This piece carries a drone's motor pod out from the hinge of a folding arm. Measure from the stop in the hinge's socket, which has a 28.2 mm bore, is 46 mm deep and has a 3.3 mm hole in its underside at 34 mm.

The pod's stop is at 277 mm. Its split neck, 28.1 mm in bore, takes the last 38 mm and has an M3 thread on top at 260.5 mm. The rotor's axis is at 327 mm; there it lifts up to 80 N and twists the arm sideways with 2.4 N m. Two 4 mm leads and one of 2.5 mm must run through in a loose twist that gives length when the arm folds. Crop spray and sun reach it. Make 480 a year.

A round drawn tube suits both sockets and leaves room for the leads, so the wall is the main choice. With 28 x 1.2 mm in 6061-T6 the bore is 25.6 mm and the section modulus 649 mm³.

At the hinge socket's mouth the thrust gives 80 N x 281 mm = 22.5 N m, or 35 MPa. The 3.3 mm hole at 34 mm lies underneath, on the stretched side. The nominal stress there is about 39 MPa; three times that at the hole's edge is still half of yield, and the bonded socket shares the load. Bending between socket and rotor is about 1 mm at full thrust.

The tube is sawn to 277 mm. A 3.4 mm hole on top at 260.5 mm takes the tip of the pod's screw. Both holes are drilled in one jig, because their angle sets the rotor upright. Sharp edges at the ends and holes could cut the leads, so all of them are broken inside and out, by about 0.2 mm, before anodising. Anodising protects the surface.

CAD program (CadQuery, mm):

```python
"""Outer tube. z runs from the stop in the hinge's socket toward the rotor; +x is the underside."""

import cadquery as cq

CLEAR = {3: 3.4, 4: 4.5, 5: 5.5}
RIVET_HOLE = 3.3
ROTOR_R = 650
TUBE_D, TUBE_WALL = 28, 1.2
DEBURR = 0.2  # on every edge, inside and out, before anodising
FOLD_X = 320
TUBE_SEAT = 3
KNUCKLE_RIVET_X = 37
POD_SEAT = -50
POD_PIN_X = -66.5
OUTER_TUBE_X = FOLD_X + TUBE_SEAT
OUTER_TUBE_L = ROTOR_R + POD_SEAT - OUTER_TUBE_X


def facing(origin, way):
    """A place whose z points that way."""
    return cq.Plane(origin=origin, normal=way).location


def ring(outside, bore, length):
    return cq.Workplane("XY").circle(outside / 2).circle(bore / 2).extrude(length)


def hole_room(hole):
    """The room of a hole through one wall, with both its edges broken; z runs outward from the tube's axis."""
    r = hole / 2
    fall = r ** 2 / (2 * TUBE_D)  # half of what the round wall falls away across the hole
    inside, outside = TUBE_D / 2 - TUBE_WALL - fall + DEBURR, TUBE_D / 2 - fall - DEBURR
    return (
        cq.Workplane("XZ")
        .polyline([(0, inside - 1), (r + 1, inside - 1), (r, inside), (r, outside), (r + 1, outside + 1), (0, outside + 1)])
        .close()
        .revolve(360, (0, 0, 0), (0, 1, 0))
    )


OUTER_TUBE_HOLES = [(KNUCKLE_RIVET_X - TUBE_SEAT, (1, 0, 0), RIVET_HOLE), (OUTER_TUBE_L + POD_PIN_X - POD_SEAT, (-1, 0, 0), CLEAR[3])]
d = TUBE_D
wall = TUBE_WALL
length = OUTER_TUBE_L
holes = OUTER_TUBE_HOLES

part = ring(d, d - 2 * wall, length).edges("%CIRCLE").chamfer(DEBURR)
for z, way, hole in holes:
    part = part.cut(cq.Workplane(obj=hole_room(hole).val().moved(facing((0, 0, z), way))))

result = part
```
